A screw actuator raises a heavy lid by pushing down on a fixed plate. For safety it must not drag the lid down onto a hand, so it stands in a part that only rests on the plate and can lift off. Heights are from the plate's top face.

1. The plate is 20 mm thick with a 48.5 mm hole.
2. The actuator's rod, 20 mm across with an M10 thread 32 mm deep, ends at −48. A tube of 42 mm surrounds it down to −42.
3. The part may rise 30 mm and must then stop.
4. A spring of 65 mm outside diameter and 5 mm wire stands on the plate, 36 mm long when fitted, and pushes the part up with 350 N.
5. An M8 proximity switch, 42 mm off the axis with its face at +35.5, must notice the part leaving its rest.
6. The rod pushes with up to 2,000 N. 25 a year.

The rod ends below the plate, so the part is a cup that hangs through the hole. It is turned from 6061, outside first, then bored in soft jaws.

The cup is 48 mm outside and 44 mm inside, which clears the tube by 1 mm all round. Its 2 mm wall carries the push in tension: 2,000 / 289 mm² = 7 MPa. A shoulder of 54 mm rests on the plate and also centres the spring, whose inside is 55 mm.

The floor is 7.5 mm thick, with a 10.5 mm hole for the M10 screw that ties it to the rod. A circlip groove lies 30 mm under the plate and ends the lost motion. It is cut beside the floor, where solid metal backs it; in the thin wall it would leave 0.75 mm.

The spring needs a flange of only 65 mm. It is 94 mm across so that its rim covers the switch.

CAD program (OpenSCAD, mm):

```openscad
// Float sleeve. A cup that hangs through the foot plate on its shoulder. The actuator stands on its floor and can't pull the lid down.
// A spring carries all but 130 N of the lid's weight, so a hand under the rim raises the cup, and the lift-off switch reverses the hoist

$fn = 96;
eps = 0.01;

FOOT_PLATE_T = 20;
FLOAT = 30;
FLOAT_SLEEVE_D = 48;
FLOAT_SPRING = [65, 5, 36];
FLOAT_BORE = 44;
FLOAT_FLOOR_T = 7.5;
FLOAT_TAIL = 5.5;
FLOAT_CLIP = [45.5, 1.75];
FLOAT_STOP_Z = -FOOT_PLATE_T - FLOAT;
SPRING_SEAT_D = 94;
SPRING_SEAT_T = 4;

outside = FLOAT_SPRING[0];
wire = FLOAT_SPRING[1];
fitted = FLOAT_SPRING[2];
bottom = FLOAT_STOP_Z - FLOAT_TAIL;
groove = FLOAT_CLIP[0];
clip_t = FLOAT_CLIP[1];

// A cylinder about z, between two heights.
module rod(d, z) {
    translate([0, 0, z[0]])
        cylinder(d = d, h = z[1] - z[0]);
}

module ring(outside, bore, z) {
    difference() {
        rod(outside, z);
        rod(bore, [z[0] - eps, z[1] + eps]);
    }
}

difference() {
    union() {
        rod(SPRING_SEAT_D, [fitted, fitted + SPRING_SEAT_T]);  // the lift-off switch sees its rim
        rod(outside - 2 * wire - 1, [0, fitted + eps]);
        rod(FLOAT_SLEEVE_D, [bottom, eps]);
    }
    rod(FLOAT_BORE, [bottom + FLOAT_FLOOR_T, fitted + SPRING_SEAT_T + eps]);
    rod(10.5, [bottom - eps, bottom + FLOAT_FLOOR_T + eps]);
    ring(FLOAT_SLEEVE_D + 1, groove, [FLOAT_STOP_Z - clip_t, FLOAT_STOP_Z + 0.1]);
}
```
